- Holds the free-side tilt bearing in a drone's plastic camera ball; the driven side has its own housing.
- Bearing 6803: 17 × 26 × 5 mm. Its outer ring is bonded into the cup and turns with the ball.
- The ball can give a round pocket up to 36 mm across and 10 mm deep. The cup is bonded there.
- An encoder reader, 6 × 10 × 4 mm, is bonded to the cup's inner end, centred 15.5 mm from the axis. A 24 mm magnet ring turns just beside that end.
- Load: about 10 N in a hard landing.
- 30 a year.

A printed plastic pocket isn't round enough for a thin bearing that must turn freely, so the seat is a turned ring of 6061-T6. The 10 N load is no concern; roundness is.

- The seat is 26.02 mm across and 5 mm deep, a close slip fit for retaining compound. A 0.4 mm chamfer guides the bearing in.
- Behind it a lip 1.5 mm thick, open to 23.5 mm, stops the outer ring and stays clear of the inner one.
- The outside is 32 mm, which leaves a 3 mm wall, and the total length is 6.5 mm. Both fit the pocket.
- The lip's end face is flat and 4.25 mm wide. The encoder reader is bonded there, so its place along the axis follows from the bearing's own seat. Its gap to the magnet ring is radial, and the cup doesn't set it: with the reader's 6 mm side along the radius it is 15.5 − 3 − 12 = 0.5 mm. A 0.5 mm plastic shim between the two holds it while the adhesive cures, and is then drawn out.

The model, in build123d:

```python
"""Bearing cup."""

from build123d import *

BEARING_D, BEARING_W, BEARING_LIP = 26, 5, (23.5, 1.5)  # 6803
CUP_D = 32
LEAD_IN = 0.4


def bearing_seat():
    """From the mouth to the far side of the lip."""
    r, (lip, thick) = BEARING_D / 2 + 0.01, BEARING_LIP
    return [(r + LEAD_IN, 0), (r, LEAD_IN), (r, BEARING_W), (lip / 2, BEARING_W), (lip / 2, BEARING_W + thick)]


outline = [*bearing_seat(), (CUP_D / 2, BEARING_W + BEARING_LIP[1]), (CUP_D / 2, 0)]

with BuildPart() as part:
    with BuildSketch(Plane.XZ):
        Polygon(*outline, align=None)
    revolve(axis=Axis.Z)

result = part.part
```
